A horizontal machine spindle runs in one large bearing at the front of an iron housing. This part holds the bearing's outer ring in place and carries the front oil seal. Datum: the housing's front face, forwards positive.

Requirements:
- Bearing outer ring 180 mm in diameter, in a plain bore; its front face lies at -8 and must be gripped with certainty, whatever the tolerances.
- Spindle land 130 mm in diameter, up to +16. There a 190 mm spindle nose begins, already in place when this part is fastened.
- Shaft seal 130 x 160 x 12.
- Tilting moment through the bearing: 150 N m.
- The housing face reaches at least 118 mm from the axis.
- Oil inside, flood coolant outside; the housing joint must be tight.
- 300 a year.

Certain grip on the bearing comes first. The spigot reaches back to the bearing while the flange stops 0.2 mm short of the housing, so the screws always pull on the bearing. An O-ring in the spigot seals across that gap.

The spindle's 190 mm nose decides the screw circle. Eight M6 screws sit on 202 mm, and their 11 mm counterbores clear the nose by 0.5 mm, so a key reaches them with the spindle in place. The tilt adds 4 x 150 / (8 x 0.202) = 370 N to the most loaded one.

The seal presses into a 160 mm seat, 14 deep from behind. The front lip closes to 132 mm, 1 mm clear of the spindle. The front face stands at 14 mm, 2 short of the nose.

It is turned from C45, ample for these loads, and blackened. The seal's seat has a 1 mm lead-in.

The model, in CadQuery:

```python
"""Front ring."""

import cadquery as cq

CLEAR = {4: 4.5, 5: 5.5, 6: 6.6, 8: 9, 12: 13.5}
SINK = {4: (8, 4.5), 5: (10, 5.5), 6: (11, 6.5), 8: (14, 10), 12: (20, 13)}  # counterbores: diameter, depth
EASY = 0.05
GAP = 0.2
CORD = {2: (1.55, 2.8), 3: (2.4, 4)}
RING_R, RING_T = 112, 14
RING_BOLTS = (101, 8, 22.5)
MAIN_OUT = 90
MAIN_X = -8
LAND_R = 65


def disc(radius, start, end):
    return cq.Workplane("XY", origin=(0, 0, start)).circle(radius).extrude(end - start)


flange = (
    disc(RING_R, GAP, RING_T)
    .faces(">Z").edges().chamfer(3)
    .faces("<Z").edges().chamfer(0.5)
)
spigot = disc(MAIN_OUT - EASY, MAIN_X, GAP).faces("<Z").edges().chamfer(0.5)

ring = (
    flange.union(spigot)
    .cut(disc(80, MAIN_X, MAIN_X + 14))
    .cut(disc(LAND_R + 1, MAIN_X, RING_T))
    .faces("<Z").edges(cq.selectors.RadiusNthSelector(0)).chamfer(1)
    .faces(">Z").edges(cq.selectors.RadiusNthSelector(0)).chamfer(0.5)
)

depth, width = CORD[3]
seal_groove = (
    cq.Workplane("XY", origin=(0, 0, MAIN_X / 2 - width / 2))
    .circle(MAIN_OUT + 1)
    .circle(MAIN_OUT - depth)
    .extrude(width)
)
ring = ring.cut(seal_groove)

radius, count, first = RING_BOLTS
result = (
    ring.faces(">Z").workplane(origin=(0, 0, RING_T))
    .polarArray(radius, first, 360, count)
    .cboreHole(CLEAR[6], SINK[6][0], SINK[6][1])
)
```
